To draw an 18 kg battery module from its bay, the user needs something to hook the fingers behind. The pull is 100 N at most; the other hand takes the weight from below once the module comes free.

The datum is the module's front plate, a flat steel face, with heights from the module's underside. The handle may be joined to the plate between 30 and 70 mm of height, up to 37 mm either side of the middle.

A removable door stands from 11.6 to 12.8 mm ahead of the plate. What passes through it must clear a round-ended slot 82 mm wide and 16 mm high, centred at height 58 mm. A front cover leaves 50 mm ahead of the plate. Bare hands, indoor use, 16,000 a year.

A strip bent twice makes a hook that passes through the slot. Its top runs 38 mm forward at height 64 mm and ends in a lip turned down 12 mm. That leaves 2 mm above and below in the slot, 1.7 mm at the upper corners, and 35 mm for fingers between lip and rear leg once the door is off.

The rear leg is 30 mm high and lies flat on the front plate for spot welding. Width is 70 mm, enough for three fingers.

In 1.5 mm DC01 steel, 100 N at the lip's lower edge gives about 46 MPa at its bend: 100 × 12 / (70 × 1.5² / 6). It is a handle for pulling, not for carrying the module.

The free corners have a 3 mm radius. A progressive die trims and bends the part; it is then deburred for bare hands and powder coated with the tray.

The part in CadQuery (millimetres):

```python
"""Pull handle, drawn upside down.

z = 0 is the upper face of its top, at height 64 mm on the module, and z runs down from there.
The front plate lies at x = HANDLE_D / 2, and forward is -x.
"""

import cadquery as cq

HANDLE_T = 1.5
HANDLE_W = 70
HANDLE_D = 38
HANDLE_LEG = 30
HANDLE_LIP = 12

outer = HANDLE_D / 2
inner = outer - HANDLE_T

result = (
    cq.Workplane("XZ")
    .polyline(
        [
            (-outer, 0),
            (outer, 0),
            (outer, HANDLE_LEG),
            (inner, HANDLE_LEG),
            (inner, HANDLE_T),
            (-inner, HANDLE_T),
            (-inner, HANDLE_LIP),
            (-outer, HANDLE_LIP),
        ]
    )
    .close()
    .extrude(HANDLE_W / 2, both=True)
    # bends, inside and outside
    .edges("|Y").edges(">>Z[1]").fillet(HANDLE_T)
    .edges("|Y").edges("<Z").fillet(2 * HANDLE_T)
    # free corners of the leg and the lip
    .edges("|X").edges(">>Z[-1] or >>Z[-2]").fillet(3)
)
```
